- Carries battery and electronics as one drawer inside an aluminium body.
- Datum: body mid-length (rear positive), centreline (right positive, facing forward), tray underside.
- Body 290 mm long, 104 between walls. Ledges 4 mm deep on both walls leave a slot 2.4 mm high. A cap closes each end and keeps the drawer in; the rear one is hollow behind the pack and leaves 5 mm free past the body's end.
- Battery 76 × 70 × 64 mm, 620 g, hangs below, centred at 106.5. A strap holds it with four M3 screws at 86.5 and 126.5, ±43.5. It must not slide lengthwise.
- Control board above, centred at -72, on four M3 standoffs at 102 × 82.
- Fuse holder and coupling above, M3 standoffs at 121, across at -32.5, -1.5, 14 and 34.
- Motor leads come up round the front end within ±35; battery leads come up just ahead of the pack.
- The board's heat reaches the tray through two soft pads and must go on into the body.
- 1,500 a year.

The slot takes a 2 mm sheet, and the heat asks for aluminium, so it is laser-cut 5052, which also bends without cracking. At 103 mm wide it keeps at least 3 mm on each ledge, and at 289.4 mm long it touches the ledges over the body's whole length, which is how the heat gets out.

The battery's stops cost no extra parts. Two 40 mm tongues are bent down from the sheet, 14 mm below its underside, with 0.5 mm to the pack at each end. The front one comes out of a 60 mm wide window that also lets the battery leads up. The rear one hangs from the sheet's rear edge and stands 2 mm past the body's end, in the hollow of the cap. A notch 12 mm deep and 72 wide at the front end passes the motor leads.

All twelve standoffs and nuts are pressed into the same size of hole, 4.2 mm, so nobody has to hold a loose nut.

CAD program (build123d, mm):

```python
"""Tray. The battery hangs under its rear end, between the two stops."""

from build123d import *

SIDES = LEFT, RIGHT = (-1, 1)
ENDS = FRONT, REAR = (-1, 1)
TRAY_T = 2
TRAY_L, TRAY_W, NOTCH_L, NOTCH_W, WINDOW_X, WINDOW_W, STOP_W, STOP_H = 289.4, 103, 12, 72, 25, 60, 40, 16
BOARD_X = -72
BOARD_HOLES = (102, 82)
PACK_X, PACK = 106.5, (76, 70, 64)  # 4 x 3 cells of 18.4 x 65.2 lie across it, under their protection board
STRAP_SCREWS = (40, 87)
COUPLING = (18, 12, 8.6, 10, 2, 5.08)
HOLDER = (26, 23, 10)
HOLDER_AT = (134, -17)
COUPLING_AT = (130, 24)
EAR_L = 8


def span(x0, x1, y0, y1, radius=0):
    """A rectangle between its four edges."""
    with BuildSketch() as rectangle:
        with Locations(((x0 + x1) / 2, (y0 + y1) / 2)):
            RectangleRounded(x1 - x0, y1 - y0, radius) if radius else Rectangle(x1 - x0, y1 - y0)
    return rectangle.sketch


STOP_XS = [PACK_X + end * (PACK[0] / 2 + 0.5) for end in ENDS]
BOARD_SCREWS = [(end * BOARD_HOLES[0] / 2, side * BOARD_HOLES[1] / 2) for end in ENDS for side in SIDES]
STRAP_HOLES = [(end * STRAP_SCREWS[0] / 2, side * STRAP_SCREWS[1] / 2) for end in ENDS for side in SIDES]
CLINCH_HOLE, STOP_ROOT = 4.2, 4


def ears(size):
    """The two screws of a socket that stands on the tray, seen from its mouth."""
    return [(-size[0] / 2, side * (size[1] + EAR_L) / 2) for side in SIDES]


REAR_SCREWS = [(at[0] + x, at[1] + y) for at, size in ((HOLDER_AT, HOLDER), (COUPLING_AT, COUPLING)) for x, y in ears(size)]
STANDOFFS = [(BOARD_X + x, y) for x, y in BOARD_SCREWS] + REAR_SCREWS


def tray_outline():
    """The flat of the tray, with the notch for the motor leads and the openings that the two battery stops are bent from."""
    with BuildSketch() as tray:
        RectangleRounded(TRAY_L, TRAY_W, 2)
        add(span(-TRAY_L, NOTCH_L - TRAY_L / 2, -NOTCH_W / 2, NOTCH_W / 2, 3), mode=Mode.SUBTRACT)
        add(span(WINDOW_X, STOP_XS[0] + STOP_ROOT, -WINDOW_W / 2, WINDOW_W / 2, 2), mode=Mode.SUBTRACT)
        add(span(STOP_XS[1] - STOP_ROOT, TRAY_L, -STOP_W / 2 - 3, STOP_W / 2 + 3, 1.2), mode=Mode.SUBTRACT)
        with Locations(STANDOFFS + [(PACK_X + x, y) for x, y in STRAP_HOLES]):
            Circle(CLINCH_HOLE / 2, mode=Mode.SUBTRACT)
    return tray.sketch


with BuildPart() as tray:
    extrude(tray_outline(), TRAY_T)
    for end, x in zip(ENDS, STOP_XS):
        with BuildSketch(Plane.XZ):
            with BuildLine():
                FilletPolyline((x - end * STOP_ROOT, TRAY_T / 2), (x + end * TRAY_T / 2, TRAY_T / 2), (x + end * TRAY_T / 2, TRAY_T - STOP_H), radius=1.5 * TRAY_T)
            trace(line_width=TRAY_T)
        extrude(amount=STOP_W / 2, both=True)

result = tray.part
```
